To change a robot's suction tool quickly, it should come off whole, from the front, without disturbing its own parts. What goes between robot and tool? The robot's face is ISO 9409-1-50-4-M6: four M6 threads 12 mm deep on a 50 mm circle, a 31.5 mm recess 6 mm deep, and a 6 mm pin 25 mm above the axis. The tool's back plate has the same recess, 3.5 mm deep, takes the same pin, and has four M6 clearance holes at (±36, −3) and (±18, −32) from the axis; its other parts cover everything higher. A 4 mm hose and a 4 mm cable come through the middle. The 20 kg load bends the joint with about 37 N·m, and the roll drive peaks at 74 N·m. One goes on each of 200 robots a year.

The robot's four threads end up behind the tool, so one set of screws can't serve both sides. A disc between them solves it: it is screwed to the robot first, and the tool is then screwed to the disc.

It is turned from 6061-T6, 89 mm across and 13 mm thick. The four robot screws sink 6.5 mm deep, which hides their heads and leaves 6.5 mm beneath. Four M6 threads take the tool at the places its plate leaves free.

Both faces carry a short pilot for the 31.5 mm recesses, 4 mm toward the robot and 3 mm toward the tool, so each shoulders before it bottoms. A reamed 6 mm hole lets one pin run through all three pieces and set the angle. The 18 mm bore passes hose and cable with room to spare. Anodising protects its faces from wear at tool changes, but not the four tool threads: steel screws that go in and out at every change wear out threads cut straight into aluminium. So those four holes are tapped 7.3 mm across, right through, for M6 wire thread inserts of stainless steel, 12 mm long. The inserts are wound in after anodising, to 0.5 mm below the face on the tool, which leaves 0.5 mm at the other end, and their tangs are broken off.

The model, in build123d:

```python
"""Tool adapter, laid flat: z = 0 is the face on the robot, z runs toward the tool, and y is the height above the robot's axis."""

import math
from build123d import *

FIT = 0.04  # off the shaft of every pilot and journal
PITCH = {3: 0.5, 4: 0.7, 5: 0.8, 6: 1, 8: 1.25, 10: 1.5, 12: 1.75, 16: 2}
CLEAR = {3: 3.4, 4: 4.5, 5: 5.5, 6: 6.6, 8: 9, 10: 11, 12: 13.5, 16: 18}
SINK = {3: 6.5, 4: 8, 5: 10, 6: 11, 8: 15, 10: 18, 12: 20, 16: 26}


def polar(r, angle):
    return r * math.cos(math.radians(angle)), r * math.sin(math.radians(angle))


def ring(pcd, count, start=0):
    return [polar(pcd / 2, start + 360 * k / count) for k in range(count)]


FLANGE_D = 89
ISO_TAPS, ISO_DOWEL, ISO_RECESS = ring(50, 4, 45), (0, 25), 31.5  # ISO 9409-1-50-4-M6
ADAPTER_T = 13
TOOL_BORE = 18
TOOL_SCREWS = [(36, -3), (18, -32), (-18, -32), (-36, -3)]  # back plate to adapter, reached from the front, so that the tool comes off whole
INSERT_TAP = 7.3  # across the thread that holds an M6 wire thread insert, 12 long; its pitch is that of M6


def level(z, x=0, y=0, up=1):
    """A face at height z that looks up (1) or down (-1)."""
    return Plane((x, y, z), (1, 0, 0), (0, 0, up))


def outline(*points):
    """A face through corners (x, y) or (x, y, radius)."""
    if sum(a[0] * b[1] - a[1] * b[0] for a, b in zip(points, points[1:] + points[:1])) < 0:
        points = points[::-1]
    edges, ends = [], []
    for before, here, after in zip(points[-1:] + points[:-1], points, points[1:] + points[:1]):
        p, r = Vector(*here[:2]), here[2] if len(here) > 2 else 0
        a, b = (Vector(*before[:2]) - p).normalized(), (Vector(*after[:2]) - p).normalized()
        half = math.radians(a.get_angle(b)) / 2
        ends.append((p + a * r / math.tan(half), p + b * r / math.tan(half)) if r else (p, p))
        edges.append([Edge.make_three_point_arc(ends[-1][0], p + (a + b).normalized() * (r / math.sin(half) - r), ends[-1][1])] if r else [])
    return Face(Wire([e for arc, this, ahead in zip(edges, ends, ends[1:] + ends[:1]) for e in (*arc, Edge.make_line(this[1], ahead[0]))]))


def half_section(*profile):
    """The sketch of a turned piece, through corners (r, z) or (r, z, radius)."""
    return Plane.XZ * outline(*profile)


def turned(*profile):
    return Solid.revolve(half_section(*profile), 360, Axis.Z)


def cut(on, spots, *profile):
    tool = turned(*profile)
    add([on.location * Pos(x, y) * tool for x, y in spots], mode=Mode.SUBTRACT)


def point(d, angle=140):
    """Height of a drill's point: 140 degrees in carbide, 118 on the drill press."""
    return d / 2 / math.tan(math.radians(angle / 2))


def drilled(on, spots, d, depth, above=0, tip=140):
    cut(on, spots, (0, above), (d / 2, above), (d / 2, -depth), (0, -depth - point(d, tip)))


def sunk(on, spots, d, depth, above=0):
    """Counterbores."""
    cut(on, spots, (0, above), (d / 2, above), (d / 2, -depth), (0, -depth))


def ream_drill(d):
    return d - (0.5 if d > 13 else 0.2)


def reamed(on, spots, d, depth, tip=140):
    """On the mill, the drill goes 1 further than the reamer."""
    core, past = ream_drill(d), int(tip == 140)
    cut(on, spots, (0, 0), (d / 2, 0), (d / 2, -depth), *[(core / 2, -depth - k) for k in range(past + 1)], (0, -depth - past - point(core, tip)))


def tap_drill(m, pitch=None):
    return round(m - (pitch or PITCH[m]) + 0.01, 1)


def tapped(on, spots, m, depth, pitch=None, drill=None, tip=140):
    """Threads to that depth; the tap drill goes three pitches further, or as deep as given."""
    core, deep = tap_drill(m, pitch), drill or depth + 3 * (pitch or PITCH[m])
    cut(on, spots, (0, 0), (m / 2, 0), (m / 2, -depth), (core / 2, -depth), (core / 2, -deep), (0, -deep - point(core, tip)))


def adapter_profile():
    r, pilot, bore = FLANGE_D / 2, (ISO_RECESS - FIT) / 2, TOOL_BORE / 2
    return [(bore, ADAPTER_T + 3), (pilot - 0.5, ADAPTER_T + 3), (pilot, ADAPTER_T + 2.5), (pilot, ADAPTER_T), (r, ADAPTER_T), (r, 0), (pilot, 0), (pilot, -3.5), (pilot - 0.5, -4), (bore, -4)]


with BuildPart() as adapter:
    revolve(half_section(*adapter_profile()))
    sunk(level(ADAPTER_T), ISO_TAPS, SINK[6], ADAPTER_T / 2)
    drilled(level(ADAPTER_T / 2), ISO_TAPS, CLEAR[6], ADAPTER_T / 2 + 1)
    tapped(level(ADAPTER_T), TOOL_SCREWS, INSERT_TAP, ADAPTER_T + 2, PITCH[6])
    reamed(level(ADAPTER_T), [ISO_DOWEL], 6, ADAPTER_T + 1)

result = adapter.part
```
